Job: at each end of a motor's stator core, keep the coils off the steel and give the wire a smooth edge to bend over. One design serves both ends; 40,000 a year.

The core has twelve teeth, each 11 wide. The coil's room runs from radius 41.2 to 54.4. Film 0.25 thick lines the slots and stands 3 out of the core along the teeth and the slot floor. The core offers three 3 mm holes at radius 57.3, at 60°, 180° and 300° from one tooth.

The wire is 1.36 over its enamel, wound under tension in four layers spaced 1.4, with an inner bend radius of at least 1.8. A rotor passes through the 78 bore. The housing round the ends has a bore of 121, and at the front there is 15 of height above the core. At the rear the connection board's carrier is bonded on this part, 11 above the core: it needs twelve level rests there, room inside them for its pilot of radius 39.7, and a gap between two of them for its key, 4 wide. The winding reaches up to 145 °C and is soldered nearby.

Twelve separate bobbins would mean twelve parts to place, so one ring carries all twelve caps. It is moulded in PPS-GF40, which stands the heat and stays stiff under the wire's pull.

Each cap is as wide as the tooth, so the slot film slides up past it. It is 5 high, with edges rounded to 1.8 for the wire, and hollow underneath to keep the wall near 1.5.

Two cheeks hold the turns between radius 41.2 and 54.4. The fourth layer tops out at 5 + 1.36 + 3 x 1.4 = 10.6, so the cheeks are 11 high, and the rear inner ones hold the board's carrier 0.4 clear of the wire. They are 1.5 thick, and the inner one stays at radius 39.7, behind the bore and round the carrier's pilot. At 17 wide, the inner cheeks leave 4.1 between neighbours for the carrier's key.

The ring that joins them is 2.2 thick. It reaches radius 59.8, clear of the housing, and starts 0.3 outside the slot floor. Three pegs of 2.7 sit in the 3 mm holes; the 0.3 of play takes up moulding scatter, and the wire then traps the part.

The part in FreeCAD (millimetres):

```python
"""End insulator."""

import math
import FreeCAD as App
import Part
from FreeCAD import Vector

TEETH = 12
TOOTH_STEP = 360 / TEETH
TOOTH_W = 11
SHOE_BACK = 41.2
SLOT_FLOOR = 54.4
PEG_R = 57.3
PEG = (3, 3)
PEG_PLAY = 0.3  # takes up the moulding's scatter from peg to peg
CAP_H = 5
CHEEK = (1.5, 17, 11)  # thickness, width, height
FOOT = (59.8, 2.2)  # radius and thickness
COPPER = 1.3
WIRE = COPPER + 0.06  # over its enamel
WIRE_BEND = 2.5


def turn(point, degrees):
    """The point turned about the axis."""
    c, s = math.cos(math.radians(degrees)), math.sin(math.radians(degrees))
    return (point[0] * c - point[1] * s, point[0] * s + point[1] * c)


def ring_of(point, count, first=0):
    return [turn(point, first + k * 360 / count) for k in range(count)]


PEGS = ring_of((PEG_R, 0), 3, 60)


def rectangle(x, length, width, z):
    a, b = length / 2, width / 2
    return Part.makePolygon([
        Vector(x - a, -b, z),
        Vector(x + a, -b, z),
        Vector(x + a, b, z),
        Vector(x - a, b, z),
        Vector(x - a, -b, z),
    ])


def rounded_rectangle(x, length, width, radius, z):
    a, b = length / 2 - radius, width / 2 - radius
    centres = [(x + a, b), (x - a, b), (x - a, -b), (x + a, -b)]
    arcs = [
        Part.makeCircle(radius, Vector(cx, cy, z), Vector(0, 0, 1), 90 * i, 90 * (i + 1))
        for i, (cx, cy) in enumerate(centres)
    ]
    edges = []
    for i, arc in enumerate(arcs):
        start = arc.Vertexes[-1].Point
        end = arcs[(i + 1) % 4].Vertexes[0].Point
        edges += [arc, Part.LineSegment(start, end).toShape()]
    return Part.Wire(edges)


thick, wide, high = CHEEK

# The cap that the wire bends over, hollow underneath, between two cheeks
cap = Part.makeBox(
    SLOT_FLOOR - SHOE_BACK + thick, TOOTH_W, CAP_H,
    Vector(SHOE_BACK - thick / 2, -TOOTH_W / 2, 0),
)
top_edges = [e for e in cap.Edges if e.CenterOfMass.z > CAP_H - 0.01 and e.BoundBox.XLength > 1]
cap = cap.makeFillet(WIRE_BEND - WIRE / 2, top_edges)

draft = high * math.tan(math.radians(0.7))
cheeks = [
    Part.makeLoft(
        [rectangle(x, thick, wide, 0), rectangle(x, thick - 2 * draft, wide - 2 * draft, high)],
        True, True,
    )
    for x in (SHOE_BACK - thick / 2, SLOT_FLOOR + thick / 2)
]

middle = (SHOE_BACK + SLOT_FLOOR) / 2
length, width = SLOT_FLOOR - SHOE_BACK - 1, TOOTH_W - 2 * thick - 0.4
depth = CAP_H - thick
draft = depth * math.tan(math.radians(3))
hollow = Part.makeLoft(
    [
        rounded_rectangle(middle, length, width, 1, 0),
        rounded_rectangle(middle, length - 2 * draft, width - 2 * draft, 1 - draft, depth),
    ],
    True, True,
)
bobbin = cap.multiFuse(cheeks).removeSplitter().cut(hollow)

corner_r = (SLOT_FLOOR + 0.3) / math.cos(math.radians(TOOTH_STEP / 2))
corners = [Vector(x, y, 0) for x, y in ring_of((corner_r, 0), TEETH, TOOTH_STEP / 2)]
opening = Part.Face(Part.makePolygon(corners + corners[:1])).extrude(Vector(0, 0, FOOT[1]))
foot = Part.makeCylinder(FOOT[0], FOOT[1]).cut(opening)

bobbins = [bobbin.rotated(Vector(0, 0, 0), Vector(0, 0, 1), k * TOOTH_STEP) for k in range(TEETH)]

peg_r = (PEG[0] - PEG_PLAY) / 2
peg_tip_r = peg_r - PEG[1] * math.tan(math.radians(1.5))
pegs = [
    Part.makeCone(peg_r, peg_tip_r, PEG[1], Vector(x, y, 0), Vector(0, 0, -1))
    for x, y in PEGS
]

result = foot.multiFuse(bobbins + pegs).removeSplitter()
Part.show(result)
```
